Two parallel arms hold the camera of a pipe crawler, and this piece carries their roots on a cross bar, 44 mm wide front to back, in wet and dirt. From the middle of the bar's top face, the arms' common pivot is 23 mm up, and their inner faces are 80 mm apart; each arm turns on an M6 by 16 screw and is locked by a second one, 20 mm from the pivot at 45° forward and up, with 6.4 to 6.8 mm of each screw's length taken up outside this piece. The bar has M5 threads 18 mm to either side, at 7 mm behind and 13 mm ahead of its middle, the clamped arms load the piece with up to 10 N m about the pivot, two 6 mm leads hang between the arms, and 30 are needed a year.

Both arms need flat, parallel faces to clamp on and threads that line up across 80 mm. A single block of 6061 gives both. Its outline is milled from the ends, then the gap between the cheeks.

The cheeks are 12 mm thick, so each M6 screw finds over 9 mm of thread. The 56 mm gap between them leaves room for the leads, and for a driver from above onto the four M5 screws in the 6 mm web.

The block is 45 mm high and reaches 22 mm forward, so the locking thread's axis has the same 7.9 mm of metal above and ahead of it. The upper rear corner carries no screw and is cut away.

The web's screw rows are 20 mm apart front to back. At 10 N m they share about 500 N, or 250 N a screw.

The model, in OpenSCAD:

```openscad
// Arm bracket. .

$fn = 96;
eps = 0.01;

CLEARANCE_M5 = 5.5;  // ISO 273 medium
WHEEL_D = 150;
AXLE_Z = WHEEL_D / 2;
BEAM_H = 42;
BEAM_TOP = BEAM_H / 2;
TIE_T = 10;
TIE_TOP = AXLE_Z + BEAM_TOP + TIE_T;
ARM_Z = 129;
ARM_GAP = 80;
// the arms' lowest and highest angle from level, and the locking screws' distance from the pivot
ARM_LOW = 20;
ARM_HIGH = 70;
CLAMP_R = 20;
CHEEK_T = 12;
WEB_T = 6;
BRACKET_PITCH = [36, 20];
BRACKET_SIDE = [[-16, 0], [22, 0], [22, 45, 6], [-4, 45, 8], [-16, 33, 8]];
BRACKET_Y = 3;

function polar(r, angle) = r * [cos(angle), sin(angle)];

function grid(w, h, x = 0, y = 0) =
    [for (a = [-1, 1], b = [-1, 1]) [x + a * w / 2, y + b * h / 2]];

BRACKET_SCREWS = grid(BRACKET_PITCH[0], BRACKET_PITCH[1], 0, BRACKET_Y);
BRACKET_PIVOTS = [for (p = [[0, 0], polar(CLAMP_R, (ARM_LOW + ARM_HIGH) / 2)])
    [p[0], ARM_Z - TIE_TOP + p[1]]];  // pivot, clamp

function heading(a, b) = atan2(b[1] - a[1], b[0] - a[0]);

// The arc that rounds a corner, entered along angle way and left after a left turn.
function arc(corner, way, turn) =
    let (r = corner[2],
         centre = [corner[0], corner[1]] - polar(r * tan(turn / 2), way) + polar(r, way + 90),
         steps = ceil($fn * turn / 360))
    [for (k = [0 : steps]) centre + polar(r, way - 90 + turn * k / steps)];

// A convex, counterclockwise polygon; a third number rounds that corner.
module outline(corners) {
    n = len(corners);
    polygon([
        for (i = [0 : n - 1])
            let (c = corners[i],
                 way = heading(corners[(i + n - 1) % n], c),
                 turn = (heading(c, corners[(i + 1) % n]) - way + 360) % 360)
            each (len(c) == 3 ? arc(c, way, turn) : [c])
    ]);
}

module bracket() {
    difference() {
        rotate([90, 0, 90])
            linear_extrude(height = ARM_GAP, center = true)
                outline(BRACKET_SIDE);

        translate([-(ARM_GAP / 2 - CHEEK_T), -ARM_GAP / 2, WEB_T])
            cube([ARM_GAP - 2 * CHEEK_T, ARM_GAP, ARM_GAP]);

        for (p = BRACKET_PIVOTS)
            translate([0, p[0], p[1]])
                rotate([90, 0, 90])
                    cylinder(d = 6, h = ARM_GAP + 2 * eps, center = true);

        for (p = BRACKET_SCREWS)
            translate([p[0], p[1], -eps])
                cylinder(d = CLEARANCE_M5, h = WEB_T + 2 * eps);
    }
}

bracket();
```
